Three crossbars in the top of a robot carrier's steel tub hold down the two rails that carry its frame and arm. Design the crossbar; all three are the same.

- Datum: the middle of the bar's top face.
- The tub's welded mild steel side plates are 244 mm apart inside.
- A 1.5 mm cover sheet lies on the top face, and the rails lie on the cover. Each rail is held by one M6 × 16 screw from above, 115 mm left and right of the middle. The screw's head bears 9.5 mm above the datum.
- When the arm swings out sideways, it can pull one screw upwards with 850 N.
- A battery slides past 27.5 mm below the datum.
- Nobody can reach under the bar once the battery bay is closed.
- 60 a year.

Since no hand gets underneath, the screws need threads in the bar itself. An M6 × 16 screw that bears 9.5 mm above the bar reaches 6.5 mm into it. A 6 mm plate gives a thread as long as the screw is thick and uses nearly all of that reach. It also leaves 21.5 mm of air over the battery.

The bar is laser cut from S235, 244 × 40 mm, so that it fits between the side plates and can be welded to them. The two holes are drilled and tapped in a jig.

Each screw sits only 7 mm from the side plate, so the bar hardly bends. 850 N × 7 mm over the section beside the thread (34 × 6² / 6 = 204 mm³) gives 29 MPa. There is no need for a folded or deeper section.

The model, in CadQuery:

```python
"""Tie: the crossbar. The origin is the middle of its underside, so the brief's datum lies at z = 6."""

import cadquery as cq

TUB_HALF = 125
STEEL = 3
TUB_INSIDE = TUB_HALF - STEEL
TIE_SIZE = (40, 6)
RAIL_X = 115

tie = (
    cq.Workplane("XY")
    .box(2 * TUB_INSIDE, *TIE_SIZE, centered=(True, True, False))
    .faces(">Z")
    .workplane()
    .pushPoints([(s * RAIL_X, 0) for s in (1, -1)])
    .hole(6)
)

result = tie
```
